- Bearing between a hand lever's cam and the cast leg that it clamps, on a camera slider.
- Datum: the pocket's floor, directly under the cam's centre.
- The pocket is 14.8 mm long and 14.7 mm wide, with side walls that lean slightly outward.
- The cam has a radius of 7.2 mm, and its centre lies 8.2 mm above the floor. Low down it is 13.7 mm wide, split by a 5.2 mm slot for the rod.
- A 4 mm rod passes down through the middle and swings up to 1.9 mm to one side along the pocket.
- The cam presses with 260 N, at most 320 N, and turns 108° under load. The saddle must also stop the opened lever there.
- No lubrication can be relied on. Dust and rain get in.
- It must not be possible to fit it wrongly.
- 20,000 a year.

A metal cam turning dry on a casting would wear both, so the saddle is acetal, which slides well without grease and is unharmed by water. It is moulded, with 1.5° of draft.

The block is 14.6 × 14.3 mm and 4.5 mm high. Its bed has a radius of 7.25 mm, 0.05 mm more than the cam, and is 3.5 mm deep, which leaves 1 mm of acetal under the cam. The bed is 12.4 mm wide at the top. The cam's two cheeks bear on about 8.5 × 12.4 = 105 mm², so 320 N makes 3 MPa.

The rod's slot is 4.5 mm wide and 8.1 mm long. That gives a 4 mm rod 2.05 mm either way, just over its swing.

The rims beside the bed stand high enough to meet the opened lever and stop it. Both ends are alike, so the saddle works either way round.

A block with four whole corners can be fitted wrongly. Its length of 14.6 mm also goes into the pocket's width of 14.7 mm, so it drops in a quarter turn out, and it goes in upside down too. In both cases the cam stands 3.5 mm too high. So two diagonally opposite corners have a square notch of 2 × 2 mm, from the underside up to 2.2 mm only. The leg's designer is asked to fill the same two corners of the pocket, 2 × 2 mm at the floor and 2 mm high, with 1.5° of draft. They are the two where x and y, counted from the datum along and across the leg, have the same sign. A quarter turn then brings whole corners down on the fillings. So does turning it upside down, whichever way it points, because the upper 2.3 mm keeps all four corners. The saddle reaches the floor only when it is the right way up and its bed lies across the leg. Any other way it stays at least 2 mm above the floor. Until the leg has these fillings, the notches alone prevent nothing, and the saddle can still be fitted wrongly.

CAD program (OpenSCAD, mm):

```openscad
// Cam saddle. The bed that a lever's cam turns in. It lies on the floor of the leg's channel, at z = 0, either way round.

$fn = 96;

DRAFT_OUT = 1.5;
HUB_R = 14;
CHANNEL_FLOOR = 3;
LEVER_PIVOT = 13.1;
LEVER_CAM_R = 7.2;
LEVER_CAM_AT = [-0.3, -1.9];
SADDLE_LENGTH = 14.6;
SADDLE_W = 14.3;
SADDLE_H = 4.5;
SADDLE_PLAY = 0.05;
SADDLE_SLOT = 4.5;
SCREW_SWING = 1.8;
SADDLE_NOTCH = 2;  // clears fillings 2 high in two corners of the leg's pocket
SADDLE_NOTCH_H = 2.2;
CORNER_R = 0.5;
eps = 0.01;

// how far a drafted wall leans over a height h
function draft(h) = h * tan(DRAFT_OUT);

module saddle_blank() {
    hull()
        for (x = [-1, 1], y = [-1, 1])
            translate([x * (SADDLE_LENGTH / 2 - CORNER_R), y * (SADDLE_W / 2 - CORNER_R), 0])
                cylinder(h = SADDLE_H, r1 = CORNER_R, r2 = CORNER_R + draft(SADDLE_H));
}

module cam_bed() {
    translate([0, 0, LEVER_PIVOT + LEVER_CAM_AT[1] - CHANNEL_FLOOR + SADDLE_PLAY])
        rotate([90, 0, 0])
            cylinder(h = 2 * HUB_R, r = LEVER_CAM_R + SADDLE_PLAY, center = true);
}

module screw_slot() {
    hull()
        for (side = [-1, 1])
            translate([side * SCREW_SWING, 0, -eps])
                cylinder(h = SADDLE_H + 2 * eps,
                         r1 = SADDLE_SLOT / 2 - draft(eps),
                         r2 = SADDLE_SLOT / 2 + draft(SADDLE_H + eps));
}

module notch() {
    bottom = SADDLE_NOTCH + draft(eps);
    top = SADDLE_NOTCH - draft(SADDLE_NOTCH_H);
    translate([0, 0, -eps])
        linear_extrude(height = SADDLE_NOTCH_H + eps, scale = top / bottom)
            square(2 * bottom, center = true);
}

difference() {
    saddle_blank();
    cam_bed();
    screw_slot();
    // two opposite corners are notched from below, so that it seats only the right way up and with its bed across the leg
    for (side = [-1, 1])
        translate([side * SADDLE_LENGTH / 2, side * SADDLE_W / 2, 0])
            notch();
}
```
